Between torso and arm of our toy robot we need a link that lets the arm lift sideways and hold its pose. Datum: the lift hinge's axis; X outward, Y up.

On the arm's side is a 3.2 mm ABS bar on that axis, between cheeks 8.0 mm apart. On the torso's side a standard cross axle, 4.8 mm across with 1.84 mm ribs, points outward at Y -4.8, from the torso's face at X -11.3 to X -3.2. It turns with friction in the torso, and the link must sit on it firmly.

The hanging arm's inner face is at X -6.4 and begins at Y -13. Further down is the wheel, so the arm may swing inward by one degree at most; outward it lifts to 92. It weighs about 30 g, centre 45 mm from the hinge: 0.013 N m to hold. The child clips the arm on and off.

Holding 0.013 N m without a screw calls for a clip that squeezes the bar for years, so I mould the link in acetal, which springs back well.

The clip's bore is 3.11 mm on the 3.2 mm bar. Its mouth, 2.9 mm, faces outward, so the arm is pushed straight on. A slit across the bore lets the jaws spring. The clip has no draft and so grips over all its 7.8 mm of width, which leaves 0.1 mm to each cheek. I expect about 0.03 N m of friction, to be tested.

The cross hole starts at X -9.2 and is 6 mm deep, with one slot of 1.80 mm that grips the axle's ribs. Below it a tail 2.5 mm thick runs down to Y -14.4. The arm's inner face meets it at one degree inward, and so stays off the wheel. The thick part over the hole is cored from a thumbnail notch.

The part in CadQuery (millimetres):

```python
"""Shoulder knuckle. Sits on the swing pin and clips on the fork's bar; its tail keeps the arm off the wheel. The origin is on the hinge, X points outward and Y up."""

import math
import cadquery as cq

PITCH = 8
CELL = PITCH / 2
ROOF = 1.2
CROSS_D = 4.9
CROSS_SLOT, GUIDE_SLOT, GUIDE_WEDGE = 1.8, 1.88, 2  # one slot grips its two ribs from end to end, the other guides
CLIP_BORE = 3.11
CLIP_MOUTH = 2.9
CLIP_SLIT = (2.8, 1.2)
DRAFT = 0.5
TUBE_DRAFT = 0.7
SHOULDER_Z = 127.2
ARM_X = 48.8
LIFT_X, LIFT_Z, LUG_R = 55.2, 132, 3.1
KNUCKLE_X, KNUCKLE_W, KNUCKLE_HUB, KNUCKLE_SOCKET = 46, 7.8, 3.7, 6
KNUCKLE_CORE = (5.2, 2.2, 4.4)
LIFT_STOP, STOP_REACH = -1, 14.4  # the hanging arm meets the knuckle's tail at this angle, so far under the hinge


def post(d, z0, z1, grow=False, draft=DRAFT):
    """A round post of diameter d at z0 that narrows by the draft toward z1, or widens."""
    height = abs(z1 - z0)
    end_r = d / 2 + height * math.tan(math.radians(draft if grow else -draft))
    return cq.Workplane(obj=cq.Solid.makeCone(d / 2, end_r, height, cq.Vector(0, 0, z0), cq.Vector(0, 0, z1 - z0)))


def axle_hole(z0, z1):
    """A cross hole from its mouth at z0 to z1. Its flanks are parallel, so that it grips over its whole length; at the far end the guiding slot closes in too."""
    grip, guide, wedge = CROSS_SLOT / 2, GUIDE_SLOT / 2, z1 - math.copysign(GUIDE_WEDGE, z1 - z0)
    guiding = (
        cq.Workplane("XZ")
        .polyline([(-guide, z0), (guide, z0), (guide, wedge), (grip, z1), (-grip, z1), (-guide, wedge)])
        .close()
        .extrude(CELL, both=True)
    )
    lead_in = cq.Solid.makeCone(CROSS_SLOT + 0.1, CROSS_SLOT - 0.7, 0.8, cq.Vector(0, 0, z0), cq.Vector(0, 0, z1 - z0))
    return (
        cq.Workplane("XY", origin=(0, 0, z0))
        .rect(2 * CELL, CROSS_SLOT)
        .extrude(z1 - z0)
        .union(guiding)
        .intersect(post(CROSS_D, z1, z0, grow=True))
        .union(cq.Workplane(obj=lead_in))
    )


KNUCKLE_AXLE = (KNUCKLE_X - LIFT_X, SHOULDER_Z - LIFT_Z)

x, y = KNUCKLE_AXLE
hub_end, foot = x + KNUCKLE_SOCKET + ROOF, y - KNUCKLE_HUB
tail = ARM_X - LIFT_X + STOP_REACH * math.tan(math.radians(LIFT_STOP))
lip, (slit, slit_w) = math.sqrt(CLIP_BORE**2 - CLIP_MOUTH**2) / 2 + 0.25, CLIP_SLIT


def profile(inset=0):
    """The knuckle's outline, with its sides moved in by the inset."""
    i = inset
    return [
        (-i, LUG_R - i),
        (x + i, LUG_R - i),
        (x + i, 1.1 + i),  # a notch for the thumbnail
        (x + 1.5 + i, 1.1 + i),
        (x + 1.5 + i, -1.1 - i),
        (x + i, -1.1 - i),
        (x + i, -STOP_REACH + i),
        (tail - i, -STOP_REACH + i),
        (tail - i, foot + i),
        (hub_end - i, foot + i),
        (hub_end - i, i),
        (-i, i),
    ]


half = KNUCKLE_W / 2
upper = cq.Workplane("XY").polyline(profile()).close().extrude(half, taper=TUBE_DRAFT)
lower = (
    cq.Workplane("XY")
    .polyline(profile())
    .close()
    .workplane(offset=-half)
    .polyline(profile(half * math.tan(math.radians(TUBE_DRAFT))))
    .close()
    .loft(ruled=True)
)
part = upper.union(lower)
for way in (1, -1):
    part = part.union(post(2 * LUG_R, 0, way * half, draft=TUBE_DRAFT))

# the clip has no draft, so that it grips over its whole width
bore = cq.Workplane("XY").circle(CLIP_BORE / 2).extrude(KNUCKLE_W, both=True)
spring = cq.Workplane("XY").slot2D(2 * slit, slit_w).extrude(KNUCKLE_W, both=True)  # lets the jaws spring
mouth = (
    cq.Workplane("XY")
    .polyline([
        (0, -CLIP_MOUTH / 2),
        (lip, -CLIP_MOUTH / 2),
        (lip + 3, -CLIP_MOUTH / 2 - 1.4),
        (lip + 3, CLIP_MOUTH / 2 + 1.4),
        (lip, CLIP_MOUTH / 2),
        (0, CLIP_MOUTH / 2),
    ])
    .close()
    .extrude(KNUCKLE_W, both=True)
)
part = part.cut(bore.union(spring).union(mouth))

part = part.cut(axle_hole(0, KNUCKLE_SOCKET).rotate((0, 0, 0), (0, 1, 0), 90).translate((x, y, 0)))

depth, high, wide = KNUCKLE_CORE
core = cq.Workplane("YZ", origin=(x, 0, 0)).rect(high, wide).extrude(depth, taper=DRAFT)
part = part.cut(core)  # cored from the notch

result = part
```
